Cover and frame in one for a bench syringe pump; 600 a year. Datum: mid-width, y rearward, z from the bench; mm. Two blocks stand on a level top at z 71, held by M4 screws from below at (-124.5,±24), adjustable 1.5 along x, (86,±24) and (124.5,±24); 178 N parts them, 27 above it. An M5 screw passes at (105,0), a belt within 20x32 about (85,0). In front a keypad, 193x33, slopes 5° about y -115.3, z 28.5. From its centre: 3.5 buttons at (3 to 83 by 16,±7.6) and (-81.8/-64/-48/-30.2,-7.6); display 63x11 at (-56,7.1); M3 posts at (-73,-13.5), (-39,-13.5), (-9,12), (11/43/75,0). Rear face, y 67, as (x,z): inlet body 47.1x27.1 at (-84,36), nuts 20 above and below; sockets 15x16.5 at (-43/-25,44.3), 32.5x14.5 at (4,45.3). Side walls close the ends, 280 apart; a base, y -161 to 65, closes z 6. Splashes, ethanol wipes, 12 W inside.

One strip of 1.52 mm DC01 steel forms rear wall, top, riser, keypad panel and front. It is laser cut with its openings and bent, which needs no tool at 600 a year, then powder coated against splashes and ethanol.

The blocks' 178 N at 27 mm bends the top with 4.8 N m. The flat 134 mm strip alone would see 4800 / (134 × 1.52² / 6) = 93 MPa; the rear wall and the riser, which leans at 70°, stiffen it further.

All bends have a 3.5 mm inside radius except the front edge, which is rolled to 18 mm outside. The end block's two holes are slots, 4.5 by 6, for its adjustment; the other four are round, 4.5 mm. Buttons get 4.5 mm holes, 0.5 mm clear all round, and the display an opening of 64 by 12. Posts and inlet nuts press into 4.2 mm holes. Nine upright slots, 30 by 3, in the rear wall let the heat out, so the top has no vents where liquid falls.

CAD program (CadQuery, mm):

```python
"""Cover."""

from math import cos, radians, sin, tan
import cadquery as cq

CASE_W = 280
SHEET = 1.52
BEND_R = 3.5
FOOT_H, DECK_Z, DECK_HALF = 6, 71, 67
RISER_ANGLE, STEP_Z, PANEL_ANGLE, NOSE_Y, NOSE_R = 70, 31.5, 5, -163, 18
STEP_Y = -DECK_HALF - (DECK_Z - STEP_Z) / tan(radians(RISER_ANGLE))
CEILING = DECK_Z - SHEET
VENT_L, VENT_W, VENT_PITCH, VENTS = 30, 3, 8, 9
REAR_VENTS = (82, 38)
CLEAR_M4 = 4.5
CLINCH_HOLE = 4.2
CLAMP_HOLE = 8
BLOCK_END = 134
END_L = 19
HOLDER_L = 69.5
END_X = END_L - BLOCK_END
HOLDER_X = BLOCK_END - HOLDER_L
MOUNT_Y = 24
HOLDER_MOUNTS = (21.5, 60)
END_SLOT = 1.5  # the end block is drawn up to the thrust bearings, without float, and then screwed down
BAY_X = 20.5
BAY_L = 20
BAY_W = 32
BAY_R = 5
CLAMP_X = 105
KEYPAD_Y = -115.3
KEY_ROW = 6.6
KEY_PITCH = 16
KEY_FIRST = 3
KEY_W = 12.8
WIDE_KEY = 16.4
LCD_U, WINDOW_V, WINDOW_L, WINDOW_W = -56, 7.1, 63, 11
KEYS = [(LCD_U + u, -KEY_ROW, w) for u, w in ((-25.8, WIDE_KEY), (-8, KEY_W), (8, KEY_W), (25.8, WIDE_KEY))]
KEYS += [(KEY_FIRST + i * KEY_PITCH, v, KEY_W) for v in (-KEY_ROW, KEY_ROW) for i in range(6)]
SWITCH_ROW = 7.6
BUTTON_HOLE = 4.5
SWITCHES = [(u, SWITCH_ROW * v / KEY_ROW) for u, v, w in KEYS]
PCB = 1.6
KEY_POSTS = [(-73, -13.5), (-39, -13.5), (-9, 12), (11, 0), (43, 0), (75, 0)]
BOARD_AT = (-14, 25)
BOARD_POST_L = 15
BOARD_Z = CEILING - 1 - BOARD_POST_L
JACKS, TTL_U, JACK_CUT, TTL_CUT = (29, 11), -18, (15, 16.5), (32.5, 14.5)
INLET_AT, INLET_CUT, INLET_LUG = (-84, 36), (47.5, 27.5), 20  # IEC 60320 C14
PANEL = cq.Plane(origin=(0, KEYPAD_Y, STEP_Z - (STEP_Y - KEYPAD_Y) * tan(radians(PANEL_ANGLE))), xDir=(1, 0, 0),
                 normal=(0, -sin(radians(PANEL_ANGLE)), cos(radians(PANEL_ANGLE))))
PORTS = [(BOARD_AT[0] - u, BOARD_Z - PCB - size[1] / 2 + 0.7, *size) for u, size in ((JACKS[0], JACK_CUT), (JACKS[1], JACK_CUT), (TTL_U, TTL_CUT))]
DECK_SCREWS = [(x, s * MOUNT_Y) for x in (END_X - END_L / 2, *(HOLDER_X + m for m in HOLDER_MOUNTS)) for s in (-1, 1)]

nose_z = STEP_Z - (STEP_Y - NOSE_Y) * tan(radians(PANEL_ANGLE))

# bent sheet, open at the bottom and at both ends
cover = (
    cq.Workplane("YZ")
    .polyline([(DECK_HALF, FOOT_H), (DECK_HALF, DECK_Z), (-DECK_HALF, DECK_Z), (STEP_Y, STEP_Z), (NOSE_Y, nose_z), (NOSE_Y, FOOT_H)])
    .close()
    .extrude(CASE_W / 2, both=True)
    .edges("|X and >Z").fillet(BEND_R + SHEET)
    .edges("|X").edges(cq.selectors.NearestToPointSelector((0, STEP_Y, STEP_Z))).fillet(BEND_R)
    .edges("|X").edges(cq.selectors.NearestToPointSelector((0, NOSE_Y, nose_z))).fillet(NOSE_R)
    .faces("<X or >X or <Z").shell(-SHEET)
)

# under the blocks
deck_cuts = (
    cq.Workplane("XY", origin=(0, 0, DECK_Z))
    .moveTo(HOLDER_X + BAY_X, 0).rect(BAY_L - 2 * BAY_R, BAY_W - 2 * BAY_R).offset2D(BAY_R)
    .pushPoints(DECK_SCREWS[:2]).slot2D(END_SLOT + CLEAR_M4, CLEAR_M4)
    .pushPoints(DECK_SCREWS[2:]).circle(CLEAR_M4 / 2)
    .pushPoints([(CLAMP_X, 0)]).circle(CLAMP_HOLE / 2)
    .extrude(-SHEET)
)

# under the keypad
panel_cuts = (
    cq.Workplane(PANEL)
    .moveTo(LCD_U, WINDOW_V).rect(WINDOW_L - 1, WINDOW_W - 1).offset2D(1)
    .pushPoints(SWITCHES).circle(BUTTON_HOLE / 2)
    .pushPoints(KEY_POSTS).circle(CLINCH_HOLE / 2)
    .extrude(-SHEET)
)

# rear wall
rear_cuts = cq.Workplane("XZ", origin=(0, DECK_HALF, 0))
for x, z, w, h in [*PORTS, (*INLET_AT, *INLET_CUT)]:
    rear_cuts = rear_cuts.moveTo(x, z).rect(w - 2, h - 2)
rear_cuts = (
    rear_cuts.offset2D(1)
    .pushPoints([(INLET_AT[0], INLET_AT[1] + s * INLET_LUG) for s in (-1, 1)]).circle(CLINCH_HOLE / 2)
    .pushPoints([(REAR_VENTS[0] + (i - (VENTS - 1) / 2) * VENT_PITCH, REAR_VENTS[1]) for i in range(VENTS)])
    .slot2D(VENT_L, VENT_W, 90)
    .extrude(SHEET)
)

result = cover.cut(deck_cuts).cut(panel_cuts).cut(rear_cuts)
```
